**Seat for a cable clamp in a robot's hollow link arm**

- Datum: midpoint between two pillars; x along the cable, y across it.
- Pillars: sleeves Ø14, 50 mm long, centred at y ±36, with M6 screws through them.
- On top: a hinged clamp for a 44 mm cable bundle. Its foot is 24 mm along x and 88 mm along y, and shares the pillars' screws.
- The bundle bends at this clamp each time the shoulder moves.
- Room: a round recess of radius 158 centred at x −39, y −39.
- Dry interior, open to the factory's air.
- 300 a year.

Without a plate, the clamp's foot would bridge the 72 mm between two slim pillars by itself. A steel plate ties the pillars' ends together and supports the foot over its whole area.

It is laser-cut from 4 mm S235 and needs no further forming. Two 6.6 mm holes at y ±36 let the clamp's own screws pass, so the plate adds no fasteners. The outline is 76 × 130 mm, from x −14 to 62 and from y −82 to 48. That covers the clamp's foot on all sides, and its furthest corner stays about 25 mm inside the recess. Corners have a 6 mm radius, so they don't dig into cables nearby. That rounds the plate only in plan, and edges left sharp along both faces by the laser could chafe the bundle as it bends. They are therefore deburred and rounded to 0.5 mm all round before coating. The plate is powder-coated against rust.

The part in CadQuery (millimetres):

```python
"""Clamp plate."""

import cadquery as cq

CLEAR = {3: 3.4, 4: 4.5, 5: 5.5, 6: 6.6, 8: 9, 10: 11, 12: 13.5, 16: 17.5, 20: 22}
CLAMP_PLATE, CLAMP_PLATE_T = (-14, 62, -82, 48), 4
CLAMP_PLATE_EDGE = 0.5  # radius along both faces, so that the bundle doesn't chafe as it bends
CLAMP_BORE = 44


def both(size):
    return (-size, size)


def clamp_feet(bore):
    return [(0, v) for v in both(bore / 2 + 14)]


u0, u1, v0, v1 = CLAMP_PLATE
thickness = CLAMP_PLATE_T

plate = (
    cq.Workplane("XY")
    .box(u1 - u0, v1 - v0, thickness, centered=False)
    .translate((u0, v0, 0))
    .edges("|Z")
    .fillet(6)
    .faces("|Z")
    .edges()
    .fillet(CLAMP_PLATE_EDGE)
    .faces(">Z")
    .workplane(origin=(0, 0, 0))
    .pushPoints(clamp_feet(CLAMP_BORE))
    .hole(CLEAR[6])
)

result = plate
```
